This is the middle of a 1 kW servo motor's body, 65 mm long; it holds the wound stator, carries its heat away and joins two end castings, 20,000 times a year. From its front end, the stator stack (122.18 mm outside) lies at 14 to 58 mm and must stay put against 14.3 N m at 120 C, while the castings enter with O-ringed registers 5.5 mm long, 120 mm in front and 122.5 at the rear, and must centre a rotor that runs 0.65 mm clear of the stator. The front casting needs M5 screws at 30, 120, 210 and 300 degrees and a 5 mm dowel at 60, all on a 136 mm circle, the rear one M5 screws at 60, 150, 240 and 330 on 132 mm and a dowel at 120 on 136; M8 mounting bolts at 45 degrees on 145 mm need room for their heads, and the flange ahead is 130 mm square.

The section is the same from end to end, so it is extruded in 6063 and sawn, with no draft to turn away. The stator seat is bored to 122 mm, which leaves 0.18 mm of interference. Aluminium outgrows steel by about 0.0014 mm a degree on this diameter, so the stack is still gripped at 120 C, and its heat passes straight into the wall. A ledge 1.25 mm high, 14 mm from the front, stops the stack.

Shrinking stretches the ends, so both registers are bored afterwards, true to the stator's bore. The rear one is 0.5 mm larger than the seat, which leaves stock for that cut.

Corner channels of 12 mm radius leave 8.1 mm round each mounting bolt's axis, enough for an M8 head of 13 mm. The wall is 3.4 mm there over the stack and 4 mm in the middle of each side. The M5 threads are blind, 13 mm deep, so they open no path for water.

CAD program (FreeCAD, mm):

```python
"""Frame."""

import FreeCAD as App
import Part
from FreeCAD import Vector
from math import cos, radians, sin, tan

FLANGE = 130
LEAD_IN = 0.5
SIDE_W, CROWN, EAR_R, CHANNEL_R = 84, 1.7, 2, 12
PANEL_W, GROOVE_W, GROOVE_DEPTH, LAND_DROP, EDGE_R = 44, 8.5, 3.5, 0.9, 0.6
FRAME_Z = 18
FRAME_L = 65
TIE_PCD = 136
FRONT_TIE_ANGLE = 30
REAR_TIE_PCD = 132
REAR_TIE_ANGLE = 60
TIE_THREAD = 13
TIE_DRILL = 16
DOWEL_D = 5
DOWEL_IN = 7.5
DOWEL_PILOT = 4.8
DOWEL_HOLE = 8.5
DOWEL_PRESS = 0.02
PIN_MOUTH = 0.56  # the radius of the chamfer on a dowel's hole, in diameters
FRONT_DOWEL_ANGLE, REAR_DOWEL_ANGLE = 60, 120
FRONT_BORE = 120
STATOR_D = 122
REGISTER_L = 5.5
REGISTER_STOCK = 0.25  # the stack stretches the frame, so its registers are bored last, true to the stator's bore
BACK_BORE = STATOR_D + 2 * REGISTER_STOCK
STACK_Z = 32


def polar(radius, angle):
    return radius * cos(radians(angle)), radius * sin(radians(angle))


def circle_of(pcd, count, first):
    return [polar(pcd / 2, first + k * 360 / count) for k in range(count)]


def outline(corners):
    """A closed face through corners (x, y, radius)."""
    points = [Vector(x, y, 0) for x, y, r in corners]
    arcs = []
    for i, (x, y, r) in enumerate(corners):
        p = points[i]
        back = (points[i - 1] - p).normalize()
        ahead = (points[(i + 1) % len(points)] - p).normalize()
        half = back.getAngle(ahead) / 2
        inward = (back + ahead).normalize()
        setback = r / tan(half)
        arcs.append((p + back * setback, p + inward * (r / sin(half) - r), p + ahead * setback))
    edges = []
    for i, (start, middle, end) in enumerate(arcs):
        edges.append(Part.LineSegment(arcs[i - 1][2], start).toShape())
        edges.append(Part.Arc(start, middle, end).toShape())
    return Part.Face(Part.Wire(edges))


def section(corners):
    """Half a section through the axis, corners (r, z), for revolve."""
    points = [Vector(r, 0, z) for r, z in corners]
    return Part.Face(Part.makePolygon(points + points[:1]))


def bored(d, depth, point=140):
    """The room of a drilled hole that runs from the origin toward -z."""
    profile = section([(0, 0), (d / 2, 0), (d / 2, -depth), (0, -depth - d / 2 / tan(radians(point / 2)))])
    return profile.revolve(Vector(0, 0, 0), Vector(0, 0, 1), 360)


TAP_DRILL = {2.5: 2.05, 3: 2.5, 4: 3.3, 5: 4.2, 8: 6.8}


def tapped(d, thread, depth):
    """The room of a blind tapped hole that runs from the origin toward -z."""
    hole = bored(TAP_DRILL[d], depth)
    return hole.fuse(Part.makeCylinder(d / 2, thread, Vector(0, 0, -thread))).removeSplitter()


def dowel_hole(d, pilot, reamed, depth):
    """The room of a drilled hole that is reamed for a pressed pin as far as the pin goes."""
    hole = bored(pilot, depth)
    ream = Part.makeCylinder((d - DOWEL_PRESS) / 2, reamed, Vector(0, 0, -reamed))
    mouth = Part.makeCone(0, d * PIN_MOUTH, d * PIN_MOUTH, Vector(0, 0, -d * PIN_MOUTH))
    return hole.fuse(ream).fuse(mouth).removeSplitter()


def holes_from_front(points, z):
    """The places at z for holes that are drilled toward +z."""
    return [App.Placement(Vector(x, y, z), App.Rotation(Vector(0, 1, 0), 180)) for x, y in points]


def holes_from_back(points, z):
    return [App.Placement(Vector(x, y, z), App.Rotation()) for x, y in points]


FRONT_TIES = circle_of(TIE_PCD, 4, FRONT_TIE_ANGLE)
REAR_TIES = circle_of(REAR_TIE_PCD, 4, REAR_TIE_ANGLE)
FRONT_DOWEL, REAR_DOWEL = polar(TIE_PCD / 2, FRONT_DOWEL_ANGLE), polar(TIE_PCD / 2, REAR_DOWEL_ANGLE)


def frame_corners():
    """The extrusion's outline: on each side a flat panel between two grooves and two sloping lands."""
    half, w, panel = FLANGE / 2, SIDE_W / 2, PANEL_W / 2
    eighth = [(half, panel, EDGE_R), (half - GROOVE_DEPTH, panel, EDGE_R), (half - GROOVE_DEPTH, panel + GROOVE_W, EDGE_R), (half - LAND_DROP, panel + GROOVE_W, EDGE_R), (half - CROWN, w, EAR_R)]
    quarter = [*eighth, (w, w, CHANNEL_R), *[(y, x, r) for x, y, r in reversed(eighth)]]
    return [(c * x - s * y, s * x + c * y, r) for c, s in ((1, 0), (0, 1), (-1, 0), (0, -1)) for x, y, r in quarter]


def mouth_corners(bore, z, way):
    """The bored profile that takes a shield's register, from the frame's end at z inward."""
    steps = [(bore / 2 + LEAD_IN, 0), (bore / 2, 1), (bore / 2, REGISTER_L), (bore / 2 - REGISTER_STOCK, REGISTER_L)]
    return [(radius, z + way * along) for radius, along in steps]


FRONT_MOUTH, BACK_MOUTH = mouth_corners(FRONT_BORE, 0, 1), mouth_corners(BACK_BORE, FRAME_L, -1)
STATOR_STOP = [(FRONT_BORE / 2 - REGISTER_STOCK, STACK_Z - FRAME_Z), (STATOR_D / 2, STACK_Z - FRAME_Z)]
FRAME_BORE = [*FRONT_MOUTH, *STATOR_STOP, *BACK_MOUTH[::-1]]

frame = outline(frame_corners()).extrude(Vector(0, 0, FRAME_L))
bore = section([(0, 0), *FRAME_BORE, (0, FRAME_L)]).revolve(Vector(0, 0, 0), Vector(0, 0, 1), 360)
frame = frame.cut(bore)  # the stator stops on the step

tie_hole = tapped(5, TIE_THREAD, TIE_DRILL)
for place in holes_from_front(FRONT_TIES, 0) + holes_from_back(REAR_TIES, FRAME_L):
    frame = frame.cut(tie_hole.transformed(place.toMatrix()))

pin_hole = dowel_hole(DOWEL_D, DOWEL_PILOT, DOWEL_IN, DOWEL_HOLE)
for place in holes_from_front([FRONT_DOWEL], 0) + holes_from_back([REAR_DOWEL], FRAME_L):
    frame = frame.cut(pin_hole.transformed(place.toMatrix()))

result = frame
Part.show(result)
```
